- Function: both rear legs of a vertically landing drone, under the tail.
- Datum: middle of the flat seat under the fuselage, 234 mm above the ground.
- Seat: 48 mm across the aircraft and 36 mm along it, with M4 threads at 10 mm to each side.
- At each end a foot is pushed on and bonded. It rests on the ground 5 mm below the leg's end.
- The feet must stand at least 280 mm apart.
- Hard landing: 160 N upward, in the worst case all on one foot.
- Grass, grit and rain.
- Light weight matters, as it sits far behind the balance point.
- 60 a year.

One strip bent twice makes both legs, with no joint at the seat where bending is greatest. It is laser cut from 4 mm aluminium 7075-T6, bent on a brake and anodised.

Each leg leaves the seat at 61° below level. That puts the feet 326 mm apart and the legs' ends 5 mm above the ground.

With 160 N on one foot, the lever to the seat's edge is 163 - 24 = 139 mm, so 22 N m. The strip is 36 mm wide there: 36 × 4² / 6 = 96 mm³, which gives 232 MPa, about half the yield. A 3 mm strip would see 412 MPa and leave little in hand.

Bending falls toward the foot, so the leg tapers to 30 mm and saves weight. This hard alloy cracks in tight bends; the inside radius is 20 mm, five times the thickness, which a trial bend must prove. Two 4.5 mm holes take the screws.

The part in CadQuery (millimetres):

```python
"""Rear leg bow."""

import math
import cadquery as cq

M4_HOLE = 4.5

top = 234  # height of the face that bears on the fuselage
flat = 24  # half length of that face
angle = 61
t = 4
root = 36  # width
tip = 30
foot = (10, 41, 0)  # diameter, length, and how far the leg reaches past its axis
screws = ((-10, 0), (10, 0))

radius = 5 * t
a, r = math.radians(angle), radius + t / 2

# The middle of the leg where it leaves the bend.
knee = cq.Vector(flat + r * math.sin(a), 0, top - t / 2 - r * (1 - math.cos(a)))

# The straight length that sets the foot on the floor.
leg = (knee.z - foot[0] / 2) / math.sin(a) + foot[2]
way = cq.Vector(math.cos(a), 0, -math.sin(a))

plate = cq.Workplane("XY").moveTo(flat / 2, 0).rect(flat, root).extrude(-t)
bend = (
    cq.Workplane("YZ", origin=(flat, 0, 0))
    .moveTo(0, -t / 2)
    .rect(root, t)
    .revolve(angle, (0, -t - radius, 0), (1, -t - radius, 0))
)
blade = (
    cq.Workplane(cq.Plane(origin=knee - cq.Vector(0, 0, top), xDir=(0, 1, 0), normal=way))
    .rect(root, t)
    .workplane(offset=leg)
    .rect(tip, t)
    .loft(ruled=True)
)

result = (
    plate.union(bend)
    .union(blade)
    .mirror("YZ", union=True)  # the right leg mirrors the left
    .faces(">Z")
    .workplane(origin=(0, 0, 0))
    .pushPoints(screws)
    .hole(M4_HOLE)
)
```
